Please design the floor of the drink vessel in a vacuum-insulated bottle. The datum is the table, on the bottle's axis.

Above, the vessel's wall is a tube 68.2 mm outside with its square lower edge at z 19. You join it airtight, and the joint should centre itself. Around you is the outer wall, 73 inside. Below lies the outer base: its upper face reaches z 5.5 at the centre, and a getter 12 mm off the axis also reaches z 5.5. Keep at least 2 mm of vacuum to all of these.

A straw hangs 13.5 mm off the axis with its tip at z 11.6, and needs 2 to 5 mm of water beneath it. The drink should gather where the straw can reach it. Air at 1 bar presses down on the floor, with vacuum beneath. The side facing the vacuum should radiate little heat. We need 100,000 a year.

One bar acts downward on a thin disc 68 mm across. A flat floor would first carry that in bending and sag toward the base, so I dish it downward and let it work mostly in tension. The outside is at z 8 in the centre, leaving 2.5 mm to the base and getter. It curves up at 120 mm radius to a gentle slope, then turns into the wall with a 6 mm radius.

Water runs to the middle, and beneath the straw's tip the floor is nearly 3 mm down.

The rim is restruck outward into a socket, 68.2 inside and 2.5 deep, which takes the tube and centres it for the weld. At 69 outside it is the vessel's widest point and leaves exactly 2 mm to the outer wall.

It is 0.4 mm 304 steel, blanked and drawn, with copper on the vacuum side against radiation.

The part in CadQuery (millimetres):

```python
"""Liner bottom."""

import math

import cadquery as cq

BODY_R = 37
SHELL_T, LINER_T, GAP = 0.5, 0.4, 2  # walls and least vacuum gap
LINER_SEAM_Z = 19
LAP = 2.5
FLOOR_Z, FLOOR_DISH = 8, 120  # the inner floor, dished against the vacuum beneath it
SOCKET_R = BODY_R - SHELL_T - GAP
LINER_R = SOCKET_R - LINER_T
LINER_BOTTOM = [(0, FLOOR_Z), (15, FLOOR_Z, FLOOR_DISH), (LINER_R, FLOOR_Z + 3.5, 6), (LINER_R, LINER_SEAM_Z - 1.4, 1.2),
                (SOCKET_R, LINER_SEAM_Z - 0.3, 1.2), (SOCKET_R, LINER_SEAM_Z + LAP)]


def bends(corners, inset):
    """Start, middle and end of the arc at each rounded corner, on the face set in by inset."""
    points = [cq.Vector(c[0], c[1], 0) for c in corners]
    arcs = []
    for before, p, after, corner in zip(points, points[1:], points[2:], corners[1:]):
        r = corner[2]
        a, b = (p - before).normalized(), (after - p).normalized()
        turn = math.copysign(1, a.cross(b).z)  # +1 where the sheet bends inward
        reach = r * math.tan(a.getAngle(b) / 2)
        start, end = p - a * reach, p + b * reach
        centre = start + cq.Vector(-a.y, a.x, 0) * (turn * r)
        arc = [centre + (q - centre).normalized() * (r - turn * inset) for q in (start, p, end)]
        arcs.append([(q.x, q.y) for q in arc])
    return arcs


def drawn(thickness, *corners):
    """A sheet shell about Z from the corners of its outer face, listed from the foot up.

    The foot is flat and the rim upright.
    """
    foot, rim = corners[0], corners[-1]
    profile = cq.Workplane("XZ").moveTo(*foot)
    for start, middle, end in bends(corners, 0):
        profile = profile.lineTo(*start).threePointArc(middle, end)
    profile = profile.lineTo(*rim).lineTo(rim[0] - thickness, rim[1])
    for start, middle, end in reversed(bends(corners, thickness)):
        profile = profile.lineTo(*end).threePointArc(middle, start)
    profile = profile.lineTo(foot[0], foot[1] + thickness).close()
    return profile.revolve(360, (0, 0, 0), (0, 1, 0))


result = drawn(LINER_T, *LINER_BOTTOM)
```
